This plate is the floor of a small three-legged walking robot and holds the lower lugs of three upright leg servos; x runs right and y back from the neck axis, in mm. The front right servo's lug seats on a vertical face centred at (39.5, -17), facing 45° back and outward, the front left one on its mirror image, and the rear one on a face at x = -23.8, y = 44, facing right; each has two screws 5 mm either side of centre, the cases end 4 mm above the screw line, and the leads leave in front of y = -30 and left of x = -45. Below hang a battery case on screws at (±26.5, 7.5 and 23.5) and a slide switch, 12.7 x 6.4 mm, whose body rises through the plate at (0, -16) with screws 19 mm apart fore and aft; a leg may pull its seat's two screws outward with 14 N, and 20 plates are needed a year in a visible, hand-made style.

The load is small: 14 N on two screws is 7 N each. Look and mass therefore decide, and I rout the plate from 6 mm mahogany with its edges rounded 1 mm. Six millimetres leaves 2 mm of wood on each side of a 2 mm screw in the edge, and 1 mm of air under the servo cases.

The three seats are plain edges of the outline. Their pilots are 1.4 mm, drilled 10.5 mm deep in a jig. The front edge stops at y = -29.5 and the rear arm at x = -43.3, so the leads pass outside the wood.

The grain follows the front edge and so crosses the rear arm, which I make 19.5 mm wide for that reason. The rear screws then run along the grain, where wood holds least, but 7 N is little to ask. The switch's window is 13.8 x 7.5 mm, about half a millimetre clear along each side. Its corners are rounded 1.6 mm and clear the switch's square ones by only 0.1 mm, so I ease them with a file if the body binds.

The part in build123d (millimetres):

```python
"""Lower deck."""

import functools
import math
from build123d import *

LARGE_RISE = (-13, 38, 36)
STD_LENGTH, STD_WIDTH, STD_AXIS = 40, 20, 10.5
STD_LUG = 25.5
STD_MIDDLE = STD_LENGTH / 2 - STD_AXIS
STD_LUG_PITCH = 48
STD_LUG_ACROSS = 10
STD_LUG_HIGH = STD_MIDDLE + STD_LUG_PITCH / 2
DISC_FACE = 39.5
DISC_SCREW_R, DISC_SCREWS = 8, (-60, 0, 60)  # toward the knee, clear of the crank's end grain
SLIDE = (12.7, 6.4, 6.6)
SLIDE_EARS = 19
PILOT = 1.4
FINE_PILOT = 1.2
WOOD, WOOD_EDGE = 6, 1
SPLAY, FRONT_SERVO = 45, (21.5, -35)
REAR_HIP = 44
CRANK, UPRIGHT, ROD = 43, 36, 43
ANCHOR = (-STD_LUG_ACROSS / 2, STD_LUG_HIGH)
SLEEVE_FLANGE = 0.5
BUSH_PROUD = 0.3
KNEE_HOLE = 4.1
CRANK_ACCESS = 6.5
SLEEVE_SEAT = DISC_FACE + WOOD + SLEEVE_FLANGE
LEG_FACE = SLEEVE_SEAT + BUSH_PROUD
LEG_W = LEG_FACE + WOOD / 2
CRANK_OUTLINE = [(-12, -12, 11.8), (22, -11.5, 60), (50.5, -6.5, 7), (50.5, 7.8, 7), (24, 7.5, 40), (5, 13.3, 16), (-12, 11.5, 11.4)]
LOWER_FRONT = -29.5
LOWER_SIDE = 33.5
LOWER_BACK = 30
REAR_ARM = 19.5
LOWER_PILOT_DEPTH = 10.5
BELLY_AT = (0, 15.5)
BELLY_EAR = (26.5, 8)
BELLY_SCREWS = [(x * BELLY_EAR[0], BELLY_AT[1] + y * BELLY_EAR[1]) for y in (-1, 1) for x in (-1, 1)]
SWITCH_Y, SWITCH_WINDOW = -16, (SLIDE[1] + 1.1, SLIDE[0] + 1.1, 1.6)  # its knob hangs under the lower deck; a push to the rear stops the walker


def outline(corners):
    """A face through corners (x, y, radius), each rounded by its radius."""
    with BuildSketch() as sketch:
        Polygon(*[corner[:2] for corner in corners], align=None)
        for x, y, radius in corners:
            if radius:
                fillet(sketch.vertices().sort_by_distance((x, y, 0))[0], radius)
    face = sketch.face()
    return face if face.normal_at().Z > 0 else -face


def polar(radius, angle):
    return radius * math.cos(math.radians(angle)), radius * math.sin(math.radians(angle))


def drill(holes):
    """Through holes (x, y, diameter) in the piece that is being built."""
    for x, y, d in holes:
        with Locations((x, y)):
            Hole(d / 2)


def plank(face, holes):
    """A piece of the hardwood board about its middle plane, with all edges rounded over."""
    with BuildPart() as part:
        extrude(face, WOOD / 2, both=True)
        fillet(part.faces().filter_by(Plane.XY).edges(), WOOD_EDGE)
        drill(holes)
    return part.part


class Limb:
    """One four-bar leg. u runs outward from the hip axis, v up, and w along the servo's shaft from its bottom cover."""

    def __init__(self, origin, heading, hand, rise, crank, upright, rod, anchor):
        out = Vector(1, 0, 0).rotate(Axis.Z, heading)
        self.own = self.frame = Plane(origin, x_dir=out, z_dir=out.cross(Vector(0, 0, 1))).location
        self.hand, self.rise, self.anchor = hand, rise, Vector(anchor)
        self.knee = Vector(crank, 0).rotate(Axis.Z, rise)
        span = self.anchor - self.knee
        opening = math.acos((upright**2 + span.length**2 - rod**2) / (2 * upright * span.length))
        self.lean = math.degrees(math.atan2(span.Y, span.X) - opening) - 90
        self.top = self.on_leg(0, upright)
        self.slope = math.degrees(math.atan2(self.top.Y - self.anchor.Y, self.top.X - self.anchor.X))

    def on_leg(self, x, y):
        return self.knee + Vector(x, y).rotate(Axis.Z, self.lean)

    def on_crank(self, x, y):
        return Vector(x, y).rotate(Axis.Z, self.rise)

    def flat(self, at, w, turn=0):
        """The place of a flat piece that is alike on both faces."""
        at = Vector(at)
        return self.frame * Pos(at.X, at.Y, self.hand * w) * Rot(0, 0, turn)

    def axial(self, at, w, way=1, turn=0):
        """The place of a piece whose z points along w (way 1) or against it."""
        return self.flat(at, w, turn) * Rot(0 if self.hand * way > 0 else 180, 0, 0)

    def point(self, at, w):
        return self.flat(at, w).position

    def local(self, u, v, w):
        """A point in the walker's own frame."""
        return (self.own * Pos(u, v, self.hand * w)).position

    @property
    def axis(self):
        """Turning about it raises the crank."""
        return self.frame.z_axis.direction


LARGE_LIMBS = [Limb(origin, heading, hand, rise, CRANK, UPRIGHT, ROD, ANCHOR) for (origin, heading, hand), rise in zip([
    ((-FRONT_SERVO[0], FRONT_SERVO[1], STD_AXIS), 180 + SPLAY, 1),
    ((*FRONT_SERVO, STD_AXIS), -SPLAY, -1),
    ((-LEG_W, REAR_HIP, STD_AXIS), 90, 1)], LARGE_RISE)]


def plan(limb, u, w, radius):
    """A deck's corner, given along a leg servo."""
    point = limb.local(u, 0, w)
    return (point.X, point.Y, radius)


def front_corner(limb, u, y, radius):
    """Where a deck's front edge meets the short edge that runs beside the servo."""
    return plan(limb, u, (y - FRONT_SERVO[1] + u * math.sin(math.radians(SPLAY))) / math.cos(math.radians(SPLAY)), radius)


def mirrored(corners):
    return [(-x, y, radius) for x, y, radius in reversed(corners)]


@functools.cache
def lower_deck_face():
    _, right, rear = LARGE_LIMBS
    side = [front_corner(right, STD_WIDTH / 2, LOWER_FRONT, 3), plan(right, STD_WIDTH / 2, STD_LUG, 1.5), plan(right, -13, STD_LUG, 3)]
    side += [(LOWER_SIDE, side[-1][1] + 5, 3)]
    arm = [plan(rear, LOWER_BACK - REAR_HIP, STD_LUG, 3), plan(rear, STD_WIDTH / 2, STD_LUG, 1.5), plan(rear, STD_WIDTH / 2, STD_LUG - REAR_ARM, 3),
           plan(rear, LOWER_BACK - REAR_HIP - 1, STD_LUG - REAR_ARM, 6)]
    return outline([*side, (LOWER_SIDE, LOWER_BACK, 3), *arm, (-LOWER_SIDE, LOWER_BACK - 8, 4), *mirrored(side)])


def edge_pilots(us, w):
    """Pilot holes in a deck's edge for each servo: mouth and direction."""
    flatten = lambda point: Vector(point.X, point.Y, 0)
    return [(flatten(limb.local(u, 0, w)), limb.local(u, 0, w - 1) - limb.local(u, 0, w)) for limb in LARGE_LIMBS for u in us]


LOWER_HOLES = [*[(x, y, PILOT) for x, y in BELLY_SCREWS], *[(0, SWITCH_Y + way * SLIDE_EARS / 2, FINE_PILOT) for way in (-1, 1)]]
LOWER_PILOTS = edge_pilots((-STD_LUG_ACROSS / 2, STD_LUG_ACROSS / 2), STD_LUG)
CRANK_HOLES = [(0, 0, CRANK_ACCESS), (CRANK, 0, KNEE_HOLE), *[(*polar(DISC_SCREW_R, turn), FINE_PILOT) for turn in DISC_SCREWS]]


def switch_window_face():
    return Pos(0, SWITCH_Y) * RectangleRounded(*SWITCH_WINDOW, mode=Mode.PRIVATE).face()


def make_crank():
    return plank(outline(CRANK_OUTLINE), CRANK_HOLES)


crank = make_crank()

window = switch_window_face()
with BuildPart() as part:
    add(plank(lower_deck_face(), LOWER_HOLES))
    extrude(window, WOOD, both=True, mode=Mode.SUBTRACT)
    with Locations(*[Plane(mouth, z_dir=-inward) for mouth, inward in LOWER_PILOTS]):
        Hole(PILOT / 2, LOWER_PILOT_DEPTH)

result = part.part
```
